- Function: the stiff end block inside a gripper's vacuum-folded palm. It ties the palm's soft sleeve to a rigid carrier that holds one finger.
- Datum: centre of the sleeve's underside at its end; x toward the palm's middle, z up.
- Sleeve: 1.5 mm thick; outside 48 mm wide and 31 high at x 0, and 51 wide at x 10.5. The block is bonded into it.
- Carrier: its collar continues the sleeve's inner section to x -5. Four upright bars, 2 mm square, stand in it at x -1, y ±3 and ±19.5, on short posts from the back wall.
- Fold: about a line at x 11.5, z 0.75, by 16 degrees. The next block mirrors this one's gap face, and has on it a stop 12 mm wide, 9 high and 3.2 thick, centred at z 13, which this block must meet.
- Torque at full vacuum (80 kPa): 0.95 N m.
- Ten a year.

The block must keep its shape under vacuum while the sleeve folds, so it is 60 Shore A silicone. It is cured directly in the carrier's collar. The silicone flows behind the four bars and is locked there, whatever the bond to the plastic does.

Its gap face starts 1.7 mm from the fold line, measured along x, which leaves room for the folded sleeve. It leans back 8 degrees, half of the fold; the facing block gives the other half.

Two round voids, 11 mm across at y ±11.5, lighten the block and keep its walls thin. They leave a solid web 12 mm wide in the middle, exactly the width of the stop that it meets. In the collar they pass between the bars, 2 mm from the inner and 1.5 mm from the outer ones, and end 2 mm before the back wall, so the end stays closed.

Round the outside, 0.15 mm is left for the bond to the sleeve.

The model, in CadQuery:

```python
"""Palm narrow wedge. The axes run as in the brief, but its datum lies at x -21.5, z 54.5 here."""

from math import cos, radians, sin
import cadquery as cq

BOND = 0.15  # bond line between silicone pieces
FAR = 120  # length of through cuts
PALM_ROWS = [(-21.5, 24, 15.5, 1.5), (-11, 25.5, 14, 2.5), (0, 28.5, 13.5, 3.5), (11, 32, 14.5, 3), (21.5, 36, 17, 2)]
PALM_Z, RIDGE_ANGLE = 54.5, 78
PALM_END = PALM_ROWS[-1][0]
FABRIC_T = 0.3
PALM_LAYER = 0.6  # thinner layers don't fill a mould of this size
PALM_SKIN = 2 * PALM_LAYER + FABRIC_T
PALM_HINGE_X, PALM_FOLD = 10, 16
PALM_GAP = 2 * PALM_SKIN  # the gap at the fabric; its V is PALM_FOLD, so that it shuts on the folded skin
PALM_AIR_Z, VOID_FLOOR = 68.5, 2
PALM_VOIDS = {-1: (11.5, 11), 0: (17.5, 10), 1: (17.5, 19)}  # y and diameter in the narrow, middle and wide wedge
COLLAR_DEPTH = 5
BEAM, POST_PITCH = 2, 8  # cross beams that the silicone cures round, and the pitch of their posts
COLLAR_BEAMS = {-1: [(3, 3), (19.5, 1)], 1: [(5.5, 3), (30, 1)]}  # y and count of posts: a beam on each side of each void holds the wedge's middle and flanks
SIDES = (1, -1)


def palm_section(row, inset=0.0):
    """The palm across its length: a flat bottom, two round flanks, and a saddle between their ridges."""
    at, half, flank, saddle = row
    y, z, r = half - flank, PALM_Z + flank, flank - inset
    ridge_y, ridge_z = y + r * cos(radians(RIDGE_ANGLE)), z + r * sin(radians(RIDGE_ANGLE))
    return (
        cq.Workplane("YZ", origin=(at, 0, 0))
        .moveTo(-y, z - r)
        .lineTo(y, z - r)
        .threePointArc((y + r, z), (ridge_y, ridge_z))
        .threePointArc((0, ridge_z - saddle), (-ridge_y, ridge_z))
        .threePointArc((-y - r, z), (-y, z - r))
        .close()
    )


def palm_form(inset):
    return cq.Workplane(obj=cq.Solid.makeLoft([palm_section(row, inset).val() for row in PALM_ROWS]))


def palm_end(side):
    return PALM_ROWS[0 if side < 0 else -1]


def palm_gap_face(side, outer):
    """A face of the V gap on that side (-1 toward the single finger); its normal points to the palm's end."""
    way = 1 if outer else -1
    lean = radians(way * PALM_FOLD / 2)
    return cq.Plane((side * (PALM_HINGE_X + way * PALM_GAP / 2), 0, PALM_Z), (0, 1, 0), (side * cos(lean), 0, -sin(lean)))


def palm_voids(wedge):
    """Two round voids along a palm wedge: they keep its walls thin, and in the middle wedge they also join the gaps."""
    y, d = PALM_VOIDS[wedge]
    return (
        cq.Workplane("YZ")
        .pushPoints([(s * y, PALM_AIR_Z) for s in SIDES])
        .circle(d / 2)
        .extrude(PALM_END + COLLAR_DEPTH - VOID_FLOOR, both=True)
    )


def collar_room(side):
    """The room in a carrier's collar, less its four cross beams and their posts."""
    room = palm_section(palm_end(side), PALM_SKIN + BOND).extrude(side * COLLAR_DEPTH)
    middle = (side * (PALM_END + BEAM / 2), 0, PALM_AIR_Z)
    for y, count in COLLAR_BEAMS[side]:
        beams = cq.Workplane("XY", origin=middle).pushPoints([(0, s * y) for s in SIDES]).box(BEAM, BEAM, FAR)
        posts = (
            cq.Workplane("XY", origin=middle)
            .pushPoints([(0, s * y, (k - count // 2) * POST_PITCH) for s in SIDES for k in range(count)])
            .box(2 * COLLAR_DEPTH, BEAM, BEAM)
        )
        room = room.cut(beams).cut(posts)
    return room


side = -1

beyond_gap = cq.Workplane(palm_gap_face(side, True)).rect(2 * FAR, 2 * FAR).extrude(FAR)

result = (
    palm_form(PALM_SKIN + BOND)
    .intersect(beyond_gap)
    .union(collar_room(side))
    .cut(palm_voids(side))
)
```
